- Fixed lower end of a mixer's drive. The user screws the working head, about 230 mm long, into it by hand and removes it for every cleaning.
- Datum: underside of the aluminium motor housing. The housing's floor is 12 mm thick, with a 22 mm through bore. The lower motor bearing fills that bore from 5 mm up; its outer ring, 19 to 22 mm across, must be supported from below. The head must line up with this bearing.
- Three M4 screws on a 15 mm radius come down through the floor and reach 7.5 mm below it.
- The head's collar is of 304 stainless steel and has a 32 mm shoulder, 25 mm below the datum. Above the shoulder are a pilot, 22.95 mm across and 3 mm high, and an M22 × 1.5 left-hand thread from 5.5 to 12.5 mm.
- A 14 mm coupling spins inside at 18,000 rpm, clockwise from above.
- Wiped with ethanol. Yearly need: 1,000.

Alignment decides the shape. A 21.97 mm spigot, 5 mm high, enters the same bore as the motor bearing, so one bore centres both. The spigot's end also supports the bearing's outer ring.

At the lower end a 23 mm bore, 4.5 mm deep, takes the head's pilot with 0.05 mm of play. The pilot centres the head, and the thread only pulls it against the shoulder. The thread is left-hand because the liquid drags the head round clockwise, which tightens it.

Inside, the bore narrows to 19 mm. That leaves 2.5 mm round the spinning coupling and still gives the bearing's ring a seat.

The body is 37 mm across, which leaves 1.5 mm of metal outside the M4 threads. These are 9.5 mm deep, 2 mm more than the screws need. A bevelled rim, 40 mm across, runs round the lower end.

I turn it from 304. The thread is used at every cleaning and would wear sooner in aluminium, and the polished surface needs no paint that ethanol or the collar could damage. But the collar is 304 too, and dry threads of the same stainless steel can gall and seize. The collar's thread therefore needs a film of food-grade grease after every cleaning, and the user's instructions must say so.

The model, in FreeCAD:

```python
"""Socket, upright, with z = 0 at its lower end, 25 mm below the motor housing's underside."""

import FreeCAD as App
import Part
from FreeCAD import Vector
from math import cos, radians, sin

BEARING_D = 22
LOWER_BEARING_Z = 5
SOCKET_R, SOCKET_TAP = 15, 9.5  # the lower bearing goes in between the heads of these screws
SOCKET_L = 25
SOCKET_PILOT = 4.5
SOCKET = ([(35, 0), (40, 2), (40, 4), (37, 5), (37, SOCKET_L), (BEARING_D - 0.03, SOCKET_L), (BEARING_D - 0.03, SOCKET_L + LOWER_BEARING_Z, 0.3)],
          [(23, 0, 0.5), (23, SOCKET_PILOT), (22, SOCKET_PILOT), (22, 15), (20.5, 15), (20.5, 18), (19, 18), (19, SOCKET_L + LOWER_BEARING_Z)])
SOCKET_AT = [(SOCKET_R * cos(radians(a)), SOCKET_R * sin(radians(a))) for a in range(0, 360, 120)]


def polygon(corners):
    """A face in the XZ plane through corners (x, z) or (x, z, size of the corner's chamfer)."""
    at = [Vector(c[0], 0, c[1]) for c in corners]
    points = []
    for i, corner in enumerate(corners):
        if len(corner) == 3:
            before = (at[i - 1] - at[i]).normalize()
            after = (at[(i + 1) % len(at)] - at[i]).normalize()
            points += [at[i] + before * corner[2], at[i] + after * corner[2]]
        else:
            points.append(at[i])
    return Part.Face(Part.makePolygon(points + points[:1]))


def half_section(outside, inside):
    return polygon([(d / 2, *rest) for d, *rest in outside + inside[::-1]])


socket = half_section(*SOCKET).revolve(Vector(0, 0, 0), Vector(0, 0, 1), 360)
socket = socket.cut([Part.makeCylinder(2, SOCKET_TAP, Vector(x, y, SOCKET_L - SOCKET_TAP)) for x, y in SOCKET_AT])

result = socket
Part.show(result)
```
